Furnace carousels are lifted by a two-armed carrier on a robot's tool flange. Design the plate that joins the two arms to the flange.

Datum: the flange's centre, x sideways, y up.
- Flange: 63 mm across, six M6 threads every 60° on a 50 mm circle, the first on the x axis. A 6 mm dowel stands at (0, 25).
- Arms: square stainless tubes, 22 × 22 × 1.5 mm, welded end-on to the front face and centred at (±93, 41).

The carousel weighs 7.5 kg and sits 308 mm in front of the plate, shared by both arms. Double that for acceleration. The carrier works near hot furnaces, must not shed rust or paint into samples, and adds to the wrist's load, so keep it light. The robot is taught its positions after the carrier is fitted. 1,000 a year.

Paint is ruled out and the arms are stainless, so the plate is stainless 304 too and welds to them directly. Everything lies in one plane, which makes it a laser-cut blank, then drilled and reamed.

Each arm brings 2 × 36.8 N × 0.308 m = 22.7 N m, which twists the plate between arm and flange. At 8 mm thickness, the plate is still 68 mm high at the arm's inner edge: 22,700 / (68 × 8² / 3) = 16 MPa.

It is 212 mm wide and 98 mm high. The edge stands 2 mm outside the tubes and 3 mm above them, as a ledge for the weld. The lower corners are cut away at a slant, and two 26 mm holes save another 67 g.

The reamed hole takes the dowel. The screws have 0.6 mm of clearance, so the carrier may sit slightly turned; teaching after fitting covers that.

The part in build123d (millimetres):

```python
"""Fork plate."""

import math
from typing import NamedTuple
from build123d import *

LEAD_IN = 0.5
PITCH = {3: 0.5, 4: 0.7, 5: 0.8, 6: 1, 8: 1.25, 10: 1, 12: 1.75, 16: 1.5, 30: 1.5}  # M10, M16 and M30 are fine threads
CLEARANCE = {3: 3.4, 4: 4.5, 5: 5.5, 6: 6.6, 8: 9, 10: 11, 12: 13.5, 16: 18.5}


def polar(r, angle):
    return r * math.cos(math.radians(angle)), r * math.sin(math.radians(angle))


def ring(r, count, first=0):
    return [polar(r, first + 360 * k / count) for k in range(count)]


TOOL_SCREWS = ring(25, 6)
TOOL_DOWEL = polar(25, 90)
FORK_PLATE_T, FORK_HALF, FORK_TOP, FORK_BOTTOM = 8, 106, 52, -43
FORK_WINDOWS, FORK_WINDOW_D, FORK_CENTRE_D = [(-54, 4), (54, 4)], 26, 16
PRONG = 22


def rounded(*corners):
    """A polygon of corners (x, y) or (x, y, radius)."""
    points, arcs = [Vector(c[:2]) for c in corners], []
    for k, corner in enumerate(corners):
        here, radius = points[k], corner[2] if len(corner) > 2 else 0
        back, on = (points[k - 1] - here).normalized(), (points[(k + 1) % len(points)] - here).normalized()
        half = math.acos(back.dot(on)) / 2
        leg, rise = radius / math.tan(half), radius / math.sin(half) - radius
        arcs.append([here + back * leg, here + (back + on).normalized() * rise, here + on * leg] if radius else [here])
    return joined(arcs)


def joined(arcs):
    edges = []
    for arc, following in zip(arcs, arcs[1:] + arcs[:1]):
        if len(arc) == 3:
            edges.append(Edge.make_three_point_arc(*arc))
        if (following[0] - arc[-1]).length > 1e-6:
            edges.append(Edge.make_line(arc[-1], following[0]))
    return Face(Wire(edges))


def disc(d, at=(0, 0)):
    return Face(Wire.make_circle(d / 2, Plane(origin=(*at, 0))))


def spun(*corners, at=Location()):
    """The solid that corners (r, z) or (r, z, radius) sweep about z."""
    return at * Solid.revolve(Rot(90, 0, 0) * rounded(*corners), 360, Axis.Z)


class Cut(NamedTuple):
    """A machined feature. z of `at` points out of the metal; `over` is how high metal stands above it, `cored` the hole that is there before."""
    kind: str
    at: Location
    d: float = 0
    depth: float = 0
    over: float = 0
    cored: float = 0
    sketch: Face = None


def up(z):
    return Pos(0, 0, z)


def spots(points, face, at=Location()):
    return [at * Pos(*p) * face for p in points]


def drilled(places, d, depth, over=0):
    return [Cut("drill", at, d, depth, over) for at in places]


def reamed(places, d, depth):
    return [Cut("ream", at, d, depth) for at in places]


def pilot(cut):
    """Diameter and depth of the drilled hole under a thread or a reamed hole."""
    if cut.kind == "tap":
        return round((cut.d - PITCH[cut.d]) * 20 + 0.01) / 20, cut.depth + 2 * PITCH[cut.d]
    return (round(cut.d) - (0.2 if cut.d <= 13 else 0.25), cut.depth + 0.5) if cut.kind == "ream" else (cut.d, cut.depth)


def removed(cut):
    r, top = cut.d / 2, cut.over + 0.01
    if cut.sketch:
        return cut.at * Solid.extrude(Pos(0, 0, -cut.depth) * cut.sketch, (0, 0, cut.depth + top + 0.1))
    if cut.kind == "pocket":
        return spun((0, top), (r, top), (r, -cut.depth), (0, -cut.depth), at=cut.at)
    if cut.kind == "seat":
        return spun((0, top), (r + LEAD_IN + top, top), (r, -LEAD_IN), (r, -cut.depth), (0, -cut.depth), at=cut.at)
    if cut.kind == "spigot":
        return spun((r - LEAD_IN - top, top), (r, -LEAD_IN), (r, -cut.depth), (cut.cored / 2, -cut.depth), (cut.cored / 2, top), at=cut.at)
    d, depth = pilot(cut)
    step = [(r, -cut.depth), (d / 2, -cut.depth)] if d < cut.d else []
    return spun((0, top), (r, top), *step, (d / 2, -depth), (0, -depth - 0.3 * d), at=cut.at)


def machine(cuts):
    """Takes faces, bores and holes out of the part that is being built."""
    for kinds in (("face",), ("pocket", "slot", "groove"), ("seat", "spigot"), ("drill", "ream", "tap")):
        if tools := [removed(cut) for cut in cuts if cut.kind in kinds]:
            add(tools, mode=Mode.SUBTRACT)


def finished(blank, cuts):
    with BuildPart() as part:
        add(blank)
        machine(cuts)
    return part.part


def sheet_part(sketch, thickness, holes):
    """A flat piece; holes are sketches."""
    with BuildPart() as part:
        extrude(sketch, amount=thickness, dir=(0, 0, 1))
        extrude(holes, amount=thickness, dir=(0, 0, 1), mode=Mode.SUBTRACT)
    return part.part


def fork_plate_sketches():
    side = [(62, FORK_BOTTOM, 6), (FORK_HALF, FORK_TOP - PRONG - 8, 6), (FORK_HALF, FORK_TOP + 3, 2)]
    return rounded(*side, *[(-x, y, r) for x, y, r in side[::-1]]), [disc(FORK_CENTRE_D), *[disc(FORK_WINDOW_D, p) for p in FORK_WINDOWS]]


def fork_plate_cuts():
    top = up(FORK_PLATE_T)
    return drilled(spots(TOOL_SCREWS, top), CLEARANCE[6], 10) + reamed(spots([TOOL_DOWEL], top), 6, 9)


outline, holes = fork_plate_sketches()

result = finished(sheet_part(outline, FORK_PLATE_T, holes), fork_plate_cuts())
```
